- Keeps a 20 kg battery from rattling and chafing under its hold-down straps in an off-road vehicle.
- The battery is 170 mm wide and 148 mm high, with 6 mm rounded edges.
- Two steel straps, 30 mm wide, go over it like a hat. Each leaves a 4 mm gap at the top and at both sides, and has bends of 2 mm inside radius at its upper corners.
- One piece goes into each of these three gaps.
- The battery's size varies a little from pack to pack.
- Closed tub, some damp.
- 300 a year.

The pad must fill a 4 mm gap under pressure even when the battery is a little small. I take closed-cell foam, which soaks up no damp, 6 mm thick. Fitted, it is squeezed by a third, so 2 mm of variation can pass before it hangs loose.

It is as wide as the strap, 30 mm. One length should serve all three places, so that nobody can mix them up. 110 mm leaves 19 mm free at each end of the 148 mm sides and 30 mm on the 170 mm top. That keeps it clear of the strap's bends and the battery's rounded edges, where it would crease.

The outline is a plain rectangle with 2 mm corners, laser-cut from sheet. 300 a year do not call for a cutting die.

CAD program (CadQuery, mm):

```python
"""Battery pad."""

import cadquery as cq

STRAP_WIDTH = 30
BATTERY_PAD_FREE = 6
BATTERY_PAD_LENGTH = 110

result = (
    cq.Workplane("XY")
    .box(BATTERY_PAD_LENGTH, STRAP_WIDTH, BATTERY_PAD_FREE, centered=(True, True, False))
    .edges("|Z")
    .fillet(2)
)
```
